Two of these, one from each side, form the hinge between a prosthetic finger and its tip. Measured from the finger's middle plane, the tip's fork has a cheek from 5.8 to 7.0 mm with a Ø3 mm hole and turns 89° on the part; the finger's tube has a Ø3 mm hole from its outside, at 5.7 mm, in to a seat at 4.3 mm, and an M2 thread runs on from there to the middle. Each side carries about 280 N across the hinge, water and soap get in, the neighbouring finger begins 9 mm from the middle plane, and it must come out for service. 2,400 are used a year.

The load crosses from cheek to tube 0.7 mm outside the tube's wall, so the bending moment is 280 × 0.7 = 196 N mm. An M2 thread with a 1.5 mm core would see about 590 MPa there. A 2.96 mm shoulder sees 77 MPa, well within stainless 303, which also turns cleanly and resists rust.

The shoulder is 2.75 mm long. It seats at 4.3 mm and leaves the fork's cheek 0.05 mm of side play under the head, so tightening the screw cannot clamp the joint.

Behind the shoulder comes a 1.5 mm neck, 1.1 mm long, where the threading tool runs out, and then the M2 thread. It stops 0.3 mm short of the middle, so the two screws never meet. The fork drags on the shoulder as it turns and would work the screw loose, so the thread is set with medium thread lock, kept off the shoulder; a hand key still undoes it for service.

The head is Ø5 mm and only 0.7 mm high, with a rounded rim, and stays clear of the next finger. Its 1.5 mm hexagon socket is broached down into the shoulder, but ends before the section that bends most.

CAD program (build123d, mm):

```python
"""Pivot screw. z = 0 is the underside of the head, 7.05 mm from the finger's middle plane; +z points out of the finger."""

from build123d import *

SOCKET_DEPTH = 1.3
RUN = 0.04
RELIEF = 1.1
FORK_W = 14
PIVOT_HEAD_D, PIVOT_HEAD_H, PIVOT_RIM, PIVOT_SHOULDER, PIVOT_THREAD, PIVOT_SEAT, PIVOT_KEY = 5, 0.7, 0.5, 3, 4, 4.3, 1.5
HANG = (Align.CENTER, Align.CENTER, Align.MAX)
CUT = Mode.SUBTRACT


def spun(*points):
    """The solid that an (r, z) outline gives round z."""
    return Solid.revolve(Face(Wire.make_polygon([(r, 0, z) for r, z in points])), 360, Axis.Z)


def hex_socket(key, top):
    """A broached socket, with room for the chips under it."""
    with BuildPart() as socket:
        with BuildSketch(Plane.XY.offset(top)):
            RegularPolygon(key / 2, 6, major_radius=False)
        extrude(amount=-SOCKET_DEPTH)
        with Locations((0, 0, top - SOCKET_DEPTH)):
            Cylinder(key / 2, 0.5, align=HANG)
    return socket.part


PIVOT_GRIP = FORK_W / 2 + 0.05 - PIVOT_SEAT

with BuildPart() as screw:
    r, head, end = (PIVOT_SHOULDER - RUN) / 2, PIVOT_HEAD_D / 2, -PIVOT_GRIP - PIVOT_THREAD
    add(spun((0, end), (0.7, end), (1, end + 0.3), (1, -PIVOT_GRIP - RELIEF), (0.75, -PIVOT_GRIP - RELIEF), (0.75, -PIVOT_GRIP), (r - 0.15, -PIVOT_GRIP), (r, 0.3 - PIVOT_GRIP), (r, 0), (head, 0), (head, PIVOT_HEAD_H), (0, PIVOT_HEAD_H)))
    fillet(screw.edges().filter_by(GeomType.CIRCLE).sort_by(Axis.Z)[-1], PIVOT_RIM)
    add(hex_socket(PIVOT_KEY, PIVOT_HEAD_H), mode=CUT)

result = screw.part
```
